The output rod of a wastegate actuator carries a piston inside and a linkage outside. From the mounting face, its tip stands 130 mm outward at rest, with at least 40 mm of 5/16-24 UNF thread for a rod end and lock nut; 48.2 mm inward it must hold a stack of washer, sheet and washer, 3.8 mm thick with 5 mm holes, under a rubber socket 7.5 mm across and 1 mm deep. It slides 17 mm in a dry nylon bore of 8.3 mm, open to road salt, and must stand 312 N of push, and 211 N of pull if the linkage sticks. Output is 100,000 a year.

The thread's nominal diameter is 7.94 mm, so 8 mm drawn wire is the natural stock, and it fits the nylon bore as it comes. Stainless steel 304 needs no plating, which the sliding would wear away in salt.

A rolled thread grows from a smaller blank, so the outer end is reduced to 7.18 mm first. That leaves a short neck and cone behind 46 mm of thread, which gives some adjustment to spare. A 0.7 mm chamfer starts the nut.

At the inner end a 4.8 mm tenon passes the stack, and the shoulder beside it pushes the first washer at 312 N / 30.6 mm² = 10 MPa. The tenon is riveted to a head 7.5 mm across and 1 mm high, which fits the rubber socket. A pull of 211 N puts only 12 MPa in the tenon, so a nut would add a part and height for nothing. The finished rod is 183 mm long.

The model, in CadQuery:

```python
"""Rod. Z = 0 is the shoulder that bears the stack, 48.2 mm inward of the mounting face; +Z points inward.
Its tenon is straight until it is riveted over the innermost washer."""

import cadquery as cq

CAN_H = 58.5
SHELL_T = 1
RECESS_DEPTH = 3.5
TIP_CHAMFER = 0.7
ROD_D, ROD_OUT = 8, 130
THREAD_D = 7.94
THREAD_L = 46
NECK_D, NECK_L, NECK_CONE = 7.18, 1.2, 0.9
TENON_D = 4.8
TENON_TAIL = 2.3
TENON_LEAD = 0.3
RIVET_D = 7.5
RIVET_H = 1
CUP_T = 0.8
WASHER_T = 1.5
CUSHION_T = 2
PISTON_Z = CAN_H - RECESS_DEPTH - SHELL_T - CUSHION_T
RIVET_GRIP = 2 * WASHER_T + CUP_T
SHOULDER_Z = PISTON_Z - RIVET_GRIP
ROD_L, TENON_L = ROD_OUT + SHOULDER_Z, RIVET_GRIP + TENON_TAIL

riveted = True

thread_z, top = THREAD_L - ROD_L, RIVET_GRIP + RIVET_H
head = [(TENON_D / 2, RIVET_GRIP), (RIVET_D / 2, RIVET_GRIP), (RIVET_D / 2, top), (0, top)]
end = head if riveted else [(TENON_D / 2, TENON_L - TENON_LEAD), (TENON_D / 2 - TENON_LEAD, TENON_L), (0, TENON_L)]
rod = (
    cq.Workplane("XZ")
    .polyline([(0, -ROD_L), (THREAD_D / 2, -ROD_L), (THREAD_D / 2, thread_z), (NECK_D / 2, thread_z),
               (NECK_D / 2, thread_z + NECK_L), (ROD_D / 2, thread_z + NECK_L + NECK_CONE),
               (ROD_D / 2, 0), (TENON_D / 2, 0), *end])
    .close()
    .revolve(360, (0, 0, 0), (0, 1, 0))
    .faces("<Z").edges().chamfer(TIP_CHAMFER)
)
if riveted:
    rod = rod.faces(">Z").edges().fillet(0.8)

result = rod
```
